Hydraulic pistons turn a log crane's column through this toothed bar. It slides in an 80 mm bore whose axis passes 85 mm from the pinion's. The pinion has 26 teeth of module 6 with a 25° pressure angle, shifted outward by 3 mm, and is 72 mm wide. The bar moves 252 mm each way from the middle, where a tooth of the pinion points straight at it. At either end a piston's 50 mm shank pushes with 93 kN, and an M12 stud, 15 mm long, draws the piston back. Behind the mesh lies a bronze shell of 36.1 mm inside radius. The mesh carries 83 kN, in an oil bath. Yearly need: 240.

Tooth load decides the material: 42CrMo4, with the teeth cut and then hardened. The blank is a turned 72 mm bar, which runs in the bronze shell with 0.1 mm to spare.

A flat is cut 10 mm from the bar's axis, and the teeth go down from it by 13.5 mm. That puts their datum line 81 mm from the pinion's axis, where the shifted pinion wants it, and leaves 32.5 mm of solid back. With 31 gaps the teeth reach about 30 mm past the pinion's centre at both ends of travel.

The bar is 635 mm long. This leaves some 27 mm of solid metal beyond the last gaps, for the piston's shank to push on and for an M12 thread 18 mm deep. The gaps are cut with 0.4 mm of backlash.

The part in CadQuery (millimetres):

```python
"""Slew rack."""

from math import pi, radians, tan
import cadquery as cq

BREAK = 1  # lead-in chamfer
M12 = 12
RACK_X = 85
MODULE = 6
TEETH = 26
SHIFT = 0.5
PRESSURE_ANGLE = 25
BACKLASH = 0.4
PITCH_R, PITCH = MODULE * TEETH / 2, pi * MODULE
RACK_D, RACK_L, RACK_GAPS = 72, 635, 31
DATUM_R = PITCH_R + SHIFT * MODULE
RACK_TIP = RACK_X - DATUM_R + MODULE  # from the rack's axis
STUD_L = 15


def tapped(d, pitch, depth):
    """A blind thread, with the tap drill's hole three pitches deeper."""
    drill_r, drill_depth = (d - pitch) / 2, depth + 3 * pitch
    tip = drill_r / tan(radians(59))
    return (
        cq.Workplane("XZ")
        .polyline([
            (0, 0),
            (d / 2, 0),
            (d / 2, depth),
            (drill_r, depth),
            (drill_r, drill_depth),
            (0, drill_depth + tip),
        ])
        .close()
        .revolve(360, (0, 0), (0, 1))
    )


line, slope = RACK_TIP - MODULE, tan(radians(PRESSURE_ANGLE))
root, top = (PITCH / 2 + BACKLASH) / 2 - 1.25 * MODULE * slope, (PITCH / 2 + BACKLASH) / 2 + 1.25 * MODULE * slope
gap = (
    cq.Workplane("XZ")
    .workplane(offset=-RACK_D)
    .polyline([
        (line - 1.25 * MODULE, root),
        (line - 1.25 * MODULE, -root),
        (line + 1.25 * MODULE, -top),
        (line + 1.25 * MODULE, top),
    ])
    .close()
    .extrude(2 * RACK_D)
    .edges("|Y and <X")
    .fillet(0.3 * MODULE)
)

rack = (
    cq.Workplane("XY")
    .workplane(offset=-RACK_L / 2)
    .circle(RACK_D / 2)
    .extrude(RACK_L)
    .edges("%CIRCLE")
    .chamfer(BREAK)
)
rack = rack.cut(
    cq.Workplane("YZ").workplane(offset=RACK_TIP).rect(2 * RACK_D, 2 * RACK_L).extrude(RACK_D)
)
for k in range(RACK_GAPS):
    rack = rack.cut(gap.translate((0, 0, (k - (RACK_GAPS - 1) / 2) * PITCH)))

thread = tapped(M12, 1.75, STUD_L + 3).translate((0, 0, -RACK_L / 2))
result = rack.cut(thread).cut(thread.mirror("XY"))
```
